This base aligns a profile rail with a ball screw for a back gauge that pushes with up to 3.9 kN. With x from the middle of its seat and y from the bend line, the seat runs from y = 133 to 705 mm and has M8 threads at x = -52 and 8, y = 220 and 620; 20 mm above it lie the rail, 20 mm wide and 560 long on x = 38, with M5 screws every 60 mm from y = 155, and the screw's bearing blocks on x = -28, held by M6 screws 27 mm to either side at y = 145, 691 and 706. A drive plate that hangs down past the seat bolts on at y = 715 with M8 screws at x = -28 and 20, 10 mm up; the rail's carriage runs 4.6 mm and a saddle 4 mm above the mounting level, and 120 bases are needed yearly.

Rail and ball screw bind unless they are parallel, so everything that places them is milled in one set-up: the common bed, the rail's datum edge and the holes from above. Hot-rolled flat bar of S235 is enough, since the seat supports it along nearly its whole length; its underside is milled first, and it is only oiled. Bright-drawn bar won't do: once the bed is milled off one side, the stresses left from drawing bow it, and the rail with it.

The base is 130 mm wide and 580 long. Along one side a step 3 mm high is left standing at x = 48. The rail is pushed against it before its screws are tightened, and the carriage clears it by 1.6 mm.

The M8 heads are 8 mm high, and the saddle passes only 4 mm above the bed, so they sink 9 mm into the 20 mm plate. The threads for rail and blocks are blind, 13 and 14 mm deep.

At the rear the base stands 10 mm beyond its seat, so that the drive plate can hang clear of it. Two M8 threads, 18 mm deep, take the plate in that end face.

The model, in CadQuery:

```python
"""Gauge base. x and y are the brief's; z = 0 is the bed under rail and bearing blocks, 20 above the seat."""

import cadquery as cq

CLEAR = {3: 3.4, 4: 4.5, 5: 5.5, 6: 6.6, 8: 9, 10: 11, 12: 13.5, 16: 17.5, 20: 22}
CBORE = {5: 10, 6: 11, 8: 15, 10: 18, 12: 20, 16: 26}
PITCH = {3: 0.5, 4: 0.7, 5: 0.8, 6: 1, 8: 1.25, 10: 1.5, 12: 1.75, 16: 2, 20: 2.5}
CORE = {3: 2.5, 4: 3.3, 5: 4.2, 6: 5, 8: 6.8, 10: 8.5, 12: 10.2, 16: 14, 20: 17.5}  # tap drills
SCREW_OFF, GUIDE_OFF = -28, 38
GAUGE_Y, GAUGE_W, GAUGE_T = (135, 715), 130, 20
FREE_END_Y = 145
FIXED_END_Y = 698.5
GUIDE_Y = 425
GUIDE_W = 20
SHOULDER_X, SHOULDER_H = GUIDE_OFF + GUIDE_W / 2, 3  # datum edge for the rail
GUIDE_HOLES = [60 * k - 270 for k in range(10)]
GAUGE_SCREWS = [(x, y) for x in (-52, 8) for y in (220, 620)]
FREE_HOLES, FIXED_HOLES = [(x, 0) for x in (-27, 27)], [(x, y) for x in (-27, 27) for y in (-7.5, 7.5)]
CROSS_SCREWS = [(x, -GAUGE_T / 2) for x in (SCREW_OFF, 20)]


def tap(body, plane, d, places, depth):
    """A blind thread, drilled three pitches deeper."""
    body = body.copyWorkplane(plane).pushPoints(places).circle(d / 2).cutBlind(-depth)
    core_depth = depth + round(3 * PITCH[d])
    return body.copyWorkplane(plane).pushPoints(places).circle(CORE[d] / 2).cutBlind(-core_depth)


top = cq.Workplane("XY")
end = cq.Workplane("ZX", origin=(0, GAUGE_Y[1], 0))  # local x is up, local y is across
length = GAUGE_Y[1] - GAUGE_Y[0]

body = cq.Workplane("XY", origin=(0, GAUGE_Y[0], -GAUGE_T)).box(
    GAUGE_W, length, GAUGE_T, centered=(True, False, False)
)
shoulder = cq.Workplane("XY", origin=(SHOULDER_X, GAUGE_Y[0], 0)).box(
    GAUGE_W / 2 - SHOULDER_X, length, SHOULDER_H, centered=False
)
body = body.union(shoulder)

body = body.copyWorkplane(top).pushPoints(GAUGE_SCREWS).cboreHole(CLEAR[8], CBORE[8], 9)
body = tap(body, top, 5, [(GUIDE_OFF, GUIDE_Y + y) for y in GUIDE_HOLES], 13)
body = tap(
    body,
    top,
    6,
    [(SCREW_OFF + x, FREE_END_Y + y) for x, y in FREE_HOLES]
    + [(SCREW_OFF + x, FIXED_END_Y + y) for x, y in FIXED_HOLES],
    14,
)
body = tap(body, end, 8, [(z, x) for x, z in CROSS_SCREWS], 18)

result = body
```
